Drips from goods on a warehouse robot can fall through a 4 mm gap round its turning load disc, and a control board lies right below. The board measures 120 by 150 mm; four posts with M4 threads stand on it, 108 by 138 mm apart, and end 80 mm above it. The gap is a ring of 390 to 394 mm radius whose centre lies 346 mm from the board's middle, along the board's short side. What falls through must not land on the board. The disc's guard passes 7 mm above the posts' ends at its lowest, and cables leave the board on all sides. One per robot, 300 a year.

A cover on the four posts is enough; a closed box would get in the way of the cables. The gap crosses the board about 14 from one short-way edge, so drops would land well inside it.

The roof is 134 by 180, which puts its edges 7 and 15 outside the board. Drops that run off fall past it.

Height is tight. Sheet of 1.52 and a low screw head of 2.2 use 3.7 of the 7 available. Bent-up rims or a pitched top would eat into the rest, so the roof is flat. The price is that a small puddle can stay on it until it dries.

Aluminium 5052 does not rust under drips and needs no paint. The piece is laser cut and tumbled, with corners rounded to 10, since hands and cables pass close by. The holes are 5 for M4 screws, so four posts that lean a little still line up.

CAD program (OpenSCAD, mm):

```openscad
// Drip roof. It keeps what falls through the gap round the disc off the control board.

$fn = 96;

CLEAR_4 = 4.5;
BOARD_HOLES = corners(54, 69);
ROOF_SIZE = [134, 180];
ROOF_R = 10;
ROOF_T = 1.52;
eps = 0.01;

function corners(x, y, centre = [0, 0]) =
    [for (sx = [-1, 1], sy = [-1, 1]) centre + [sx * x, sy * y]];

module hole(d, z0, z1, at = [[0, 0]]) {
    for (p = at)
        translate([p[0], p[1], z0 - eps])
            cylinder(d = d, h = z1 - z0 + 2 * eps);
}

module pad(size, z0, z1, radius) {
    translate([0, 0, z0])
        linear_extrude(height = z1 - z0)
            offset(r = radius)
                square([size[0] - 2 * radius, size[1] - 2 * radius], center = true);
}

difference() {
    pad(ROOF_SIZE, 0, ROOF_T, radius = ROOF_R);
    hole(CLEAR_4 + 0.5, 0, ROOF_T, BOARD_HOLES);
}
```
